Four cables, laced into an upright band 6 mm thick and 22.6 mm high, wind round this part as a robot's waist turns 170° each way. They then pass inside it and rise through a tube. Heights are from the bench, on the waist axis.

- The turning tube ends at 62 mm: 19.5 mm outside, 16.5 mm bore. It has a notch 5 mm wide and high, and a groove 0.6 mm deep from 75 to 78 mm.
- The tube must carry and turn the part.
- The floor under the band lies at 2.2 mm. A fixed 64 mm opening surrounds the part from 27 to 29.5 mm.
- A fixed motor hangs beside the tube, over the part's edge. Its underside is at 35 mm, and its side 21.2 mm from the axis.
- Cables bend at 5 diameters or more where they move, and at 3 where they are fixed.
- The band is secured with a 3.6 mm cable tie.
- A hand pulls the part off. An endless belt, 203 mm round inside, must then pass over it.
- 300 a year.

Two limits set the drum's radius. At 31.5 mm the cables' centre line bends at 34.5 mm, or 5.75 diameters, and the drum is 198 mm round, so the 203 mm belt slips over it.

A 60° gate in the skirt lets the band in. It turns round a nose of 17 mm radius, which gives the fixed bend 3.3 diameters, and slots in the nose take the tie. Above, a neck and a cone lead the cables into the tube. The skirt ends 2.5 mm under the motor, and the neck, 19 mm in radius, passes its side with 2.2 mm to spare.

The collar grips the tube. Six slits make it springy, and its 0.6 mm barbs snap into the groove. A 1 mm ramp under the barbs lets a hand pull them out again. A key 4.7 mm wide in the notch carries the turning.

Nose, gate, cone and barbs in one piece would need a complicated mould. Printed PA12 makes them directly, and it is tough enough for the snap at a wall of about 1.5 mm.

CAD program (FreeCAD, mm):

```python
"""Cable drum. z = 0 is the mounting face. The cables come down its neck, and lie on it anticlockwise from +x."""

import FreeCAD as App
import Part
from FreeCAD import Vector

SHOULDER_Z = 260  # above the mounting face
LEAD = 0.5  # lead-in on seats and pilots
FOOT_T = 33
HEAD_DECK = 12
HEAD_Z = SHOULDER_Z - 121
FOOT_COVER_T = 2
FOOT_COVER_PLAY = 0.2
DRUM_R, DRUM_WALL, DRUM_PLAY, DRUM_NECK_R, DRUM_CONE, DRUM_GATE = 31.5, 1.5, 0.5, 19, 12, 60  # the waist's belt passes over the drum
NOSE_R, NOSE_SWEEP, TIE_ANGLE = 17, 92, -78  # the band leaves the drum round a nose, to which it is tied
TIE_W = 3.6
TIE_T = 1.2
DRUM_COLLAR, DRUM_COLLAR_WALL, DRUM_FIT, DRUM_BARB = 16, 1.4, 0.3, 0.6  # its slit collar snaps into a groove of the cable tube
DRUM_RAMP = 1  # under the barbs, so that a hand pulls the drum off again
TUBE_GROOVE = 3
TUBE_NOTCH = 5
SPIRAL_Z = FOOT_COVER_T + FOOT_COVER_PLAY
TIED_Z = SPIRAL_Z + DRUM_PLAY + TIE_T
WAIST_OUT_Z = 19
WAIST_Z = HEAD_Z + HEAD_DECK
TUBE_D = 19.5
TUBE_BORE = 16.5
TUBE_LENGTH = 118
TABLE_T = 12
TABLE_RECESS = 2
TABLE_Z = WAIST_Z + WAIST_OUT_Z - TABLE_RECESS
FLOOR_Z = TABLE_Z + TABLE_T
MOTOR_CABLE = 6
WRIST_CABLE = 5.3
BAND = (MOTOR_CABLE, MOTOR_CABLE, WRIST_CABLE, WRIST_CABLE)  # the spiral from below: crank, shoulder, roll and grip

Z = Vector(0, 0, 1)


def half_section(points):
    """Radius and height of a round piece's corners."""
    corners = [Vector(r, 0, z) for r, z in points]
    return Part.Face(Part.makePolygon(corners + corners[:1]))


def sector(radius, height, start, end):
    return Part.makeCylinder(radius, height, Vector(), Z, end - start).rotated(Vector(), Z, start)


TIE_AT = (App.Placement(Vector(DRUM_R - NOSE_R, 0, 0), App.Rotation(Z, TIE_ANGLE))
          * App.Placement(Vector(NOSE_R + (MOTOR_CABLE - DRUM_WALL) / 2, 0, TIED_Z + sum(BAND) / 2), App.Rotation()))

r, neck, wall, bore = DRUM_R, DRUM_NECK_R, DRUM_WALL, (TUBE_D + DRUM_FIT) / 2
low, high, end, collar = SPIRAL_Z + DRUM_PLAY, FOOT_T - DRUM_PLAY, FLOOR_Z - TUBE_LENGTH, bore + DRUM_COLLAR_WALL
catch = end + DRUM_COLLAR - TUBE_GROOVE

drum = half_section([(r - wall, low), (r, low), (r, high), (neck, high), (neck, end - DRUM_CONE), (collar, end), (collar, end + DRUM_COLLAR),
                     (bore, end + DRUM_COLLAR), (bore - DRUM_BARB, catch + DRUM_RAMP), (bore, catch), (bore, end),
                     (TUBE_BORE / 2 + LEAD, end), (neck - wall, end - DRUM_CONE - 1), (neck - wall, high - LEAD),
                     (neck - LEAD, high - wall), (r - wall, high - wall)]).revolve(Vector(), Z, 360)

gate = sector(2 * r, high, -DRUM_GATE, 0).cut(Part.makeCylinder(r - wall, high))
drum = drum.cut(gate)

nose = sector(NOSE_R, high - low, -NOSE_SWEEP, 0).cut(Part.makeCylinder(NOSE_R - wall, high - low))
drum = drum.fuse(nose.translated(Vector(r - NOSE_R, 0, low))).removeSplitter()

tie_l, tie_w, tie_h = MOTOR_CABLE + 2 * wall, TIE_W + 1, 2 * TIE_T
for side in (-1, 1):
    tie_z = side * (sum(BAND) / 2 + TIE_T)
    slot = Part.makeBox(tie_l, tie_w, tie_h, Vector(-tie_l / 2, -tie_w / 2, tie_z - tie_h / 2))
    drum = drum.cut(slot.transformed(TIE_AT.toMatrix()))

key_w = TUBE_NOTCH - DRUM_FIT
key = Part.makeBox(wall, key_w, TUBE_NOTCH - 1, Vector(TUBE_BORE / 2 + LEAD, -key_w / 2, end))
drum = drum.fuse(key).removeSplitter()

slit = Part.makeBox(3 * wall, wall, DRUM_COLLAR, Vector(bore - 3 * wall / 2, -wall / 2, end + TUBE_NOTCH))
drum = drum.cut([slit.rotated(Vector(), Z, 60 * i) for i in range(6)])

result = drum.removeSplitter()
Part.show(result)
```
